Powder drops into a film pouch through a folding channel that is open at the back. Something must close that back below the dosing tube and lead each 5 g dose forward, away from the film's side seam.

Positions are y rearward from the cabinet's front and z up from the floor. The tube is 25 mm across. It ends at y -26, z 1003, pointing down and forward at 35° from upright. The channel's two wings are 1 mm stainless sheet with rear edges at y -4, and they end at z 903. The channel's front wall is at y -93 there. Between the wings the clear width is 21.8 mm at y -4, z 903. It grows by 0.35 mm per mm upward and 0.093 mm per mm rearward.

The seam is sealed further down, between y -28 and -16, and powder in it would spoil the seal. Fifty doses a minute pass. The surface touches food and is washed with the channel. Plan for 300 a year.

One sloping plate between the wings does the job. It starts at their rear edges level with the middle of the tube's end, at y -4, z 1003, and comes down to y -50, z 904. Powder therefore leaves 22 mm in front of the seam, through an opening still 43 mm deep from front to back.

The plate is 109 mm long and stands 25° from upright, steep enough to help fine powder slide off between doses.

Its outline is a plain trapezium, because the wings converge evenly: 57 mm wide at the top and 18 mm at the bottom. Each side is cut to within 0.1 mm of the wing, so the joint can be welded closed without a crack that holds powder.

It is laser-cut from 304, which is food grade, and has the wings' 1 mm thickness, so both sides of the weld heat alike. It needs no bend. Polishing follows welding, so that the seams are smoothed together with the faces.

The model, in OpenSCAD:

```openscad
// Fill spout, drawn flat. Its origin is the middle of the lower edge, which stands at y -50, z 904 in the machine.
// Here y runs up the plate, and z runs through its thickness, rearward and down from the face that the powder slides on.

$fn = 96;

WEB = 170;

function polar(r, angle, about = [0, 0]) = about + r * [cos(angle), sin(angle)];

// Places in the side view are [y, z].
GUIDE_AT = [9, 1315];  // rod that lays the film on the former
GUIDE_D = 10;
FORMER_Z = [903, 1300];
FORMER_T = 1;
FORMER_LEAN = 14.8;
NOSE_W = 16;
WING_Y = -4;
FILM_KINK = polar(GUIDE_D / 2, -FORMER_LEAN, GUIDE_AT);
FORMER_L = (FILM_KINK[1] - FORMER_Z[0]) / cos(FORMER_LEAN);
SPOUT = [[WING_Y, 1003], [-50, FORMER_Z[0] + 1]];  // a plate between the wings leads the dose forward into the pouch, 22 clear of the side seam

// Half the width of the folded web at a place on its wings.
function wing_x(p) =
    WEB / 2 + (p - FILM_KINK) * [sin(FORMER_LEAN), cos(FORMER_LEAN)] * (WEB - NOSE_W) / 2 / FORMER_L;

length = norm(SPOUT[0] - SPOUT[1]);
along = (SPOUT[0] - SPOUT[1]) / length;  // up the plate
out = [along[1], -along[0]];             // through its thickness
under = [for (v = [0, length]) SPOUT[1] + v * along + FORMER_T * out];
low = wing_x(under[0]) - FORMER_T - 0.35;
top = wing_x(under[1]) - FORMER_T - 0.35;

module plate() {
    linear_extrude(height = FORMER_T)
        polygon([[-low, 0], [low, 0], [top, length], [-top, length]]);
}

plate();
```
